- Takes liquid from a drone's spray tank through a filter and shares it between two pumps.
- Datum: centre of the outlet hole on the tank's wall, z outward.
- Tank: rubber grommet with a 21 mm bore and a brim 34 mm across outside the wall, up to z = 3. A drain plug sits in the tank's floor, below the outlet.
- Inside it: a polyethylene pickup tube, 18 mm outside, 15 bore, 430 long, leaning 5 degrees away from the pump hoses. The joint must be tight and permanent.
- A mounting plate at z = 3 to 7 has a 34 mm hole round the axis.
- Pump hoses: 13.7 mm bore, 19 outside, arriving along +x and +y at z = 83 and ending 19 mm from the axis.
- Two posts end at z = 82 with M3 threads, 26 mm from the axis, on the line square to the hoses' bisector.
- Filter: 70 mm long, 25.8 mm across in the 4 mm below its rim and 24.8 at its inner end, changed by hand from the outer end under a cap threaded 32 x 2 mm.
- 30 litres a minute under slight suction; farm chemicals.
- 5,000 a year.

The pickup tube decides the material. A permanent, tight joint to polyethylene means welding, so the tee is moulded in HDPE too, which also stands farm chemicals.

The body is a straight barrel 121 mm long with its spigot, from z = -9 to 112. Its 22 mm spigot squeezes into the grommet's 21 mm bore. A socket drilled at 5 degrees into the spigot takes the pickup tube. The barrel's bore narrows from 26.4 mm at the mouth to 24.9 at the filter's inner end, so the filter slides in from the end and fits closely at the bottom, with 0.1 mm of play. The 32 mm thread at the mouth is cut on a lathe.

Two ports of 14 mm leave at z = 83 and end 36 mm from the axis, which gives each hose 17 mm of hold, 13 of them behind a small bead. With bores of 9.4 to 10 mm, 15 litres a minute runs at no more than 3.6 m/s.

A grommet cannot hold a barrel this long against hose pull and a hand turning the cap. So two ears, 4 mm thick, reach the posts and take those forces.

Nothing in the tee shuts the tank off. If the cap is opened while liquid stands above the outlet, farm chemicals pour over the hand. Chemical-proof gloves must go on first, for the drain plug pours over the hand as well, and the tank must be emptied through it into a vessel before the cap is touched. The gloves stay on for what is left in the barrel and hoses. A warning must say so where the hand goes, and the tee's ears, 11 mm wide and half taken up by screws, are too small for it. So the cap's designer is asked to mould GLOVES ON, DRAIN TANK, THEN OPEN into the cap's outer end, in three lines of letters 3 mm high, raised 0.5 mm and hot-stamped yellow. The longest line takes about 25 mm, which fits on a cap for a 32 mm thread. The tee goes into use only with a cap so marked.

CAD program (CadQuery, mm):

```python
"""Outlet tee."""

import math
import cadquery as cq

DRAFT = 1
INSERT_FLANGE = 3
PICKUP_D = 18
PICKUP_BORE = 15
PICKUP_DIP = 5
OUTLET_D = 32
OUTLET_LONG = 112
BRANCH_END = 36
PORT_D = 14
PORT_BORE = 10
PUMP_PLATE = 4
PUMP_MOTOR_LONG = 55
PUMP_PORT_Z = 21


def tan(angle):
    return math.tan(math.radians(angle))


LEAD_IN = 0.5

BRANCH_Z = INSERT_FLANGE + PUMP_PLATE + PUMP_MOTOR_LONG + PUMP_PORT_Z
STAY_OUT, STAY_LONG, STAY_EAR = 26, 75, 4
STAY_TOP = INSERT_FLANGE + PUMP_PLATE + STAY_LONG
FILTER_THREAD = 10
FILTER_PITCH = 2
FILTER_BORE = 26.4
OUTLET_SPIGOT = 22
# the pickup tube's end in the spigot; z runs down the tube into the tank
PICKUP = (
    cq.Location((0, 0, -6))
    * cq.Location((0, 0, 0), (0, 0, 1), 45)
    * cq.Location((0, 0, 0), (0, 1, 0), 180 + PICKUP_DIP)
    * cq.Location((0, 0, -7))
)


def turned(profile):
    """Revolves a profile of (radius, height) about the z axis."""
    return cq.Workplane("XZ").polyline(profile).close().revolve(360, (0, 0, 0), (0, 1, 0))


def branch(profile):
    """Revolves a profile of (distance, radius) about the axis of each port."""
    along_x = (
        cq.Workplane("XY", origin=(0, 0, BRANCH_Z))
        .polyline(profile)
        .close()
        .revolve(360, (0, 0, 0), (1, 0, 0))
    )
    return along_x, along_x.rotate((0, 0, 0), (0, 0, 1), 90)


def stay_section(z):
    """The stays' outline at a height, drafted both ways from the branch's plane."""
    by = abs(z - BRANCH_Z) * tan(DRAFT)
    return (
        cq.Sketch()
        .rect(2 * STAY_OUT + 11 - 2 * by, 11 - 2 * by)
        .vertices()
        .fillet(5 - by)
        .reset()
        .moved(cq.Location((0, 0, z)))
    )


def make_outlet_tee():
    """It plugs into the sump, whose wall is at z = 0, and two stays hold it to the pump plate; it takes the filter and feeds both pumps."""
    r, neck = OUTLET_D / 2, OUTLET_LONG - FILTER_THREAD - 2 * FILTER_PITCH
    tee = turned([
        (0, -9),
        (OUTLET_SPIGOT / 2 - 0.6, -9),
        (OUTLET_SPIGOT / 2, -6),
        (OUTLET_SPIGOT / 2 + 0.1, 3),
        (r - 0.7, 3),
        (r + 0.7, BRANCH_Z),
        (r + 0.5, neck),
        (r, neck),
        (r, OUTLET_LONG - LEAD_IN),
        (r - LEAD_IN, OUTLET_LONG),
        (0, OUTLET_LONG),
    ])

    # The bead at a port's end, behind which the hose is clamped.
    port_r = PORT_D / 2
    for port in branch([
        (0, 0),
        (0, port_r),
        (BRANCH_END - 4, port_r),
        (BRANCH_END - 3.5, port_r + 0.5),
        (BRANCH_END, port_r),
        (BRANCH_END, 0),
    ]):
        tee = tee.union(port)

    stay_holes = (
        cq.Workplane("XY", origin=(0, 0, STAY_TOP))
        .pushPoints([(STAY_OUT, 0), (-STAY_OUT, 0)])
        .circle(3.6 / 2)
        .extrude(STAY_EAR)
    )
    stays = (
        cq.Workplane("XY")
        .placeSketch(*[stay_section(z) for z in (STAY_TOP, BRANCH_Z, STAY_TOP + STAY_EAR)])
        .loft(ruled=True)
        .cut(stay_holes)
        .rotate((0, 0, 0), (0, 0, 1), -45)
    )
    tee = tee.union(stays)

    bore_r = (PORT_BORE - 0.6) / 2
    for bore in branch([
        (0, 0),
        (0, bore_r),
        (BRANCH_END, bore_r + BRANCH_END * tan(DRAFT / 2)),
        (BRANCH_END, 0),
    ]):
        tee = tee.cut(bore)

    filter_r, pickup_r = FILTER_BORE / 2, (PICKUP_BORE + 1) / 2
    tee = tee.cut(turned([
        (0, -9),
        (pickup_r - 15 * tan(0.6), -9),
        (pickup_r, 6),
        (filter_r - (OUTLET_LONG - 6) * tan(0.6), 6),
        (filter_r, OUTLET_LONG),
        (0, OUTLET_LONG),
    ]))

    socket_r = PICKUP_D / 2
    socket = turned([(0, 11), (socket_r, 11), (socket_r, 0), (0, -socket_r / tan(59))])
    return tee.cut(cq.Workplane(obj=socket.val().moved(PICKUP)))


result = make_outlet_tee()
```
